Needed: the short axle on the geared side of a robot hand's wrist. It is held still in the fork while the hand turns about it by 55° each way.

Measure from the inner face of the fork's cheek.
- Outward, the cheek and its clamping cap grip a 6 mm diameter over 7.2 mm.
- Inward, a 6 × 13 × 5 mm ball bearing in the wrist gear spans 1 to 6 mm. Its inner ring is 8.2 mm across and must sit tight on the axle.
- The axle on the other side fixes the hand sideways. This one must not push on its bearing when the cap is tightened.

At peak the gear pushes 602 N across and 219 N up, and a hung load adds 74 N up. The hand is lowered in with both axles already in their bearings. Dry indoor use; 200 a year.

The total force is √(602² + 293²) = 670 N at the bearing's middle, 3.5 mm from the cheek. On a 6 mm shank that gives 670 × 3.5 / 21.2 = about 111 MPa, which 303 stainless carries. It turns well, and passivated it needs no plating that would alter the fits.

The part is a plain turned pin, 13.2 mm long, with one collar. The journal is ground to 6.005 mm for a light press in the bearing's inner ring. The collar is 8 mm across, so it touches only that ring.

The collar fills the 1 mm gap to the cheek except for the last 0.2 mm. That play lets the hand drop into the fork and keeps the clamped axle from loading the bearing sideways. Chamfers of 0.3 mm at both ends help it into the ring and the seat.

The model, in FreeCAD:

```python
"""Right pivot."""

import FreeCAD as App
import Part
from FreeCAD import Vector

LEAD_IN = 0.3
JOURNAL_PRESS = 0.005
EAR_RIGHT = (22, 25.3)
PIVOT_D = 6
WRIST_BEARING_W = 5
PIVOT_PLAY = 0.2  # between the right collar and its cheek, so that the hand drops in before the caps clamp it
GEAR_W = 6.5
CHEEK_X = (32.3, 39.5)
Z = Vector(0, 0, 1)


def turned(corners):
    """Revolves corners (radius, height) about an axis."""
    points = [Vector(radius, 0, height) for radius, height in corners]
    profile = Part.Face(Part.makePolygon(points + points[:1]))
    return profile.revolve(Vector(0, 0, 0), Z, 360)


def pivot_corners(gap, play=0):
    """From the cheek's inner face: the journal in the bearing, a collar that fills the gap but for its play, the shank under the cap."""
    r, tight, length = PIVOT_D / 2, (PIVOT_D + JOURNAL_PRESS) / 2, CHEEK_X[1] - CHEEK_X[0]
    return [
        (0, -gap - WRIST_BEARING_W),
        (tight - LEAD_IN, -gap - WRIST_BEARING_W),
        (tight, -gap - WRIST_BEARING_W + LEAD_IN),
        (tight, -gap),
        (r + 1, -gap),
        (r + 1, -play),
        (r, -play),
        (r, length - LEAD_IN),
        (r - LEAD_IN, length),
        (0, length),
    ]


gap = CHEEK_X[0] - EAR_RIGHT[1] - GEAR_W + 0.5
play = PIVOT_PLAY

pivot = turned(pivot_corners(gap, play))

result = pivot
Part.show(result)
```
